- Joins a steered wheel's knuckle to a taper roller bearing in the axle; one above, one below.
- Datum: the wheel's axis; heights run along the pin.
- The bearing's inner ring has a 100 mm bore, and its back face is at 248 mm.
- A shaft seal in the axle, 120 x 180 x 12 mm, runs on the pin between 248 and 260 mm and keeps the grease in.
- The knuckle's ear has a 120 mm bore from about 271 to 340 mm. A bolted plate closes it at 340, with a 2 mm shim under it that sets the bearing's preload.
- Worst loads, on the lower one: 900 kN sideways at the bearing; 370 kN along the pin, from the plate to the bearing.
- Grease passes through the pin from the plate's side. In some places a 16 mm sensor rod stands in it without touching.
- Fitting must not load the rollers, and a mechanic has to get the pin out again.
- 320 a year.

The pin must sit tight somewhere, and if that were in the bearing, pressing it home would push on the rollers. So it is 0.05 mm over its 120 mm bore in the knuckle, and its 100 mm journal is 0.03 under the ring and slides in.

The step between the two carries the thrust. After chamfers the contact runs from 107 to 118 mm, and 370 kN on it is about 190 MPa. Sideways load bends the pin by 28 kN m at the step, or 290 MPa. Tempered 42CrMo4 takes both; it is turned from bar, induction hardened and ground.

The journal is 61 long, 2 short of the ring, and the seat 90. A 25 mm bore leads the grease and leaves 4.5 mm round the sensor rod. Two M16 threads in the outer end, 70 apart, take a puller.

The model, in CadQuery:

```python
"""Kingpin. z runs outward from its inner end, which lies 187 mm from the wheel's axis."""

import math
import cadquery as cq


def tan(degrees):
    return math.tan(math.radians(degrees))


PITCH = {3: 0.5, 6: 1, 8: 1.25, 10: 1.5, 12: 1.75, 14: 2, 16: 2, 20: 2.5, 24: 3}
LEAD_IN = 1
FILLET = 0.8
RING_FIT = 0.05
SLIDE_FIT = 0.03  # a shaft under the ring or eye that slides onto it
YOKE_H = 520
KNUCKLE_H = 680
KINGPIN_D, KINGPIN_BORE, KINGPIN_BEARING, KINGPIN_SEAL, SHIM = 120, 25, (100, 180, 63, 48), (120, 180, 12), (100, 120, 2)  # ISO 355: 33220; DIN 988
PULLER_HOLES = 70
KINGPIN_FLOOR = YOKE_H / 2 - KINGPIN_SEAL[2] - KINGPIN_BEARING[2]


def blind_depth(thread, pitch):
    return thread + 3 * pitch


def blind_tap(d, thread):
    """A blind tapped hole, down from z = 0."""
    pitch = PITCH[d]
    core, depth = d - pitch, blind_depth(thread, pitch)
    tip = -depth - core / 2 / tan(59)
    return (
        cq.Workplane("XZ")
        .polyline([(0, 0), (d / 2, 0), (d / 2, -thread), (core / 2, -thread), (core / 2, -depth), (0.01, tip), (0, tip)])
        .close()
        .revolve(360, (0, 0, 0), (0, 1, 0))
    )


PULLER_THREAD = 30


def make_kingpin():
    """Pressed into the knuckle only: its journal slides into the cone, so that the press never loads the rollers."""
    shoulder = KINGPIN_BEARING[2] - 2
    end = shoulder + KNUCKLE_H / 2 - KINGPIN_FLOOR - KINGPIN_BEARING[2] - SHIM[2]
    journal_r = (KINGPIN_BEARING[0] - SLIDE_FIT) / 2
    pin_r = (KINGPIN_D + RING_FIT) / 2
    piece = (
        cq.Workplane("XZ")
        .moveTo(KINGPIN_BORE / 2, 0)
        .lineTo(journal_r - LEAD_IN, 0)
        .lineTo(journal_r, LEAD_IN)
        .lineTo(journal_r, shoulder - FILLET)
        .tangentArcPoint((FILLET, FILLET), relative=True)
        .lineTo(pin_r - LEAD_IN, shoulder)
        .lineTo(pin_r, shoulder + LEAD_IN)
        .lineTo(pin_r, end - LEAD_IN)
        .lineTo(pin_r - LEAD_IN, end)
        .lineTo(KINGPIN_BORE / 2, end)
        .close()
        .revolve(360, (0, 0, 0), (0, 1, 0))
    )
    tap = blind_tap(16, PULLER_THREAD)  # for the puller
    for y in (-PULLER_HOLES / 2, PULLER_HOLES / 2):
        piece = piece.cut(tap.translate((0, y, end)))
    return piece


result = make_kingpin()
```
